The hand-turned door of a microwave chamber locks into this ring, which is also the floor of the spill well.

Datum: door axis, heights above the bench, mm.

- It lies on a ring of radius 80 at 185, held by six M3 screws on radius 73, from 50°.
- Door: body radius 35; two opposite lugs 14 wide, to radius 43, height 185.3 to 189.3; flange of radius 46 resting at 193. Home at 75°, free to lift at 120°; two pins in the ring below, on radius 39.5 and up to 188, stop the lugs there.
- At 75° and 255°: a 3 mm push rod at height 187.4, from the lug's tip to a switch with its face at radius 70; and an M4 × 9 ball detent at 195.5, acting on the flange's rim.
- A foam ring, 107 to 119 across, seals on it at 200.
- M4 screws on radius 73 at 120° and 240°; 6 mm press pins on radius 74 at -30° and 95°.
- Upward pull 220 N; solvent splashes.
- 300 a year.

Nearly everything here is round about one axis, so the ring is turned from 6061 tube and then milled. Nickel plating keeps the surface conductive and stands up to splashes.

An undercut of radius 44 forms the lugs' groove. The lip over it is 3.4 mm thick, ample for 110 N a lug. Two notches, 22 mm wide and centred on 118°, let the 14 mm lugs in and out just before 120° and at it.

An upstand from radius 46.4 to 60 rises to 200. It carries the foam, holds the detents in radial M4 threads, and its top slopes inward so that drips run into the well.

The switches stand in bays milled outside the upstand, away from spills. Their rods run in 3.1 mm holes that end in the groove, where a finger cannot press them and fake a closed door.

The part in build123d (millimetres):

```python
"""Upper ring. The bayonet's socket and the well's floor. The interlocks lie outside its upstand; their rods end in the lugs' groove, where no finger reaches."""

from math import cos, radians, sin
from build123d import *

UP = (0, 0, 1)
DOWN = (0, 0, -1)
CUT = Mode.SUBTRACT
CLEAR = {2: 2.4, 2.5: 2.9, 3: 3.4, 4: 4.5, 5: 5.5, 6: 6.6}
DOWEL_HOLE = {2: 1.98, 3: 2.98, 4: 3.98, 6: 5.98}


def polar(radius, angle):
    return radius * cos(radians(angle)), radius * sin(radians(angle))


def level(points, z):
    return [(x, y, z) for x, y in points]


COLLAR_Z = 202
WELL_R = 53
FOAM_GAP = 2
HATCH_SCREWS = [polar(73, angle) for angle in (120, 240)]
HANDLER_PINS = [polar(74, angle) for angle in (-30, 95)]  # the 6 mm press pins
RING_R = 80
CLAMP_RING_SCREWS = [polar(73, 50 + 60 * k) for k in range(6)]
RING_Z = (179, 185, 193)
LUG_ANGLE = 75
NOTCH = (87, 22, 4)
LUG_R = 43
GROOVE_R = 44
GROOVE_TOP = 189.6
FLANGE_R = 46
UPSTAND_R = (46.4, 60)
UPSTAND_TOP = COLLAR_Z - FOAM_GAP
LOCKS = [Rot(Z=LUG_ANGLE + angle) for angle in (0, 180)]  # at each: a push rod and its switch, and a ball detent over them
ROD_D = 3
ROD_Z = 187.4
SWITCH_BAY = (61, -9, 15)
DETENT_Z = 195.5
BAYONET = (0, 45)
NOTCH_ANGLE, NOTCH_FLOOR = LUG_ANGLE + BAYONET[1] - 2, GROOVE_TOP - 0.5  # the lugs are free for the last 6 degrees before the stop, and at it


def rods(starts, d, length, way=UP, mode=Mode.ADD):
    with Locations(*[Plane(start, z_dir=way) for start in starts]):
        Cylinder(d / 2, length, align=(Align.CENTER, Align.CENTER, Align.MIN), mode=mode)


def holes(mouths, d, depth, way=DOWN):
    rods(mouths, d, depth, way, CUT)


def counterbored(mouths, size, depth, seat, way=DOWN):
    holes(mouths, CLEAR[size], depth, way)
    holes(mouths, {2.5: 5, 3: 6.5, 4: 8}[size], seat, way)


def turned(profile, mode=Mode.ADD):
    """A section of (radius, z) corners, revolved about z."""
    with BuildSketch(Plane.XZ) as section:
        Polygon(*profile, align=None)
    revolve(section.sketch, Axis.Z, mode=mode)


def spot(place, x, y, z=0.0):
    return tuple((place * Pos(x, y, z)).position)


UPPER_RING = [(GROOVE_R, RING_Z[1]), (RING_R, RING_Z[1]), (RING_R, RING_Z[2]), (UPSTAND_R[1], RING_Z[2]), (UPSTAND_R[1], UPSTAND_TOP), (WELL_R, UPSTAND_TOP), (UPSTAND_R[0], UPSTAND_TOP - 1.5),
              (UPSTAND_R[0], RING_Z[2]), (35.85, RING_Z[2]), (35.15, RING_Z[2] - 0.7), (35.15, GROOVE_TOP), (GROOVE_R, GROOVE_TOP)]


def bar_across(angle, width, length, z, mode, r=0.0):
    with BuildSketch(Plane.XY.offset(z[0])) as bar:
        RectangleRounded(length, width, r, rotation=angle) if r else Rectangle(length, width, rotation=angle)
    extrude(bar.sketch, amount=z[1] - z[0], mode=mode)


def outward(place):
    return spot(place, 1, 0)


def bay_plan(place, z):
    x, y0, y1 = SWITCH_BAY
    with BuildSketch(Plane(place * Pos(x, y0, z))) as bay:
        RectangleRounded(30, y1 - y0, 3.2, align=Align.MIN)
    return bay.sketch


with BuildPart() as ring:
    turned(UPPER_RING)
    bar_across(NOTCH_ANGLE, NOTCH[1], NOTCH[0], (NOTCH_FLOOR, RING_Z[2]), CUT, NOTCH[2])  # the bayonet's way in
    counterbored(level(CLAMP_RING_SCREWS, RING_Z[2]), 3, 8, 3.5)
    holes(level(HATCH_SCREWS, RING_Z[2]), 4, 8)
    holes(level(HANDLER_PINS, RING_Z[2]), DOWEL_HOLE[6], 8)
    for place in LOCKS:
        extrude(bay_plan(place, RING_Z[1]), amount=RING_Z[2] - RING_Z[1], dir=UP, mode=CUT)
        holes([spot(place, LUG_R, 0, ROD_Z)], ROD_D + 0.1, SWITCH_BAY[0] - LUG_R, outward(place))
        holes([spot(place, FLANGE_R, 0, DETENT_Z)], 4, UPSTAND_R[1] - FLANGE_R, outward(place))

result = ring.part
```
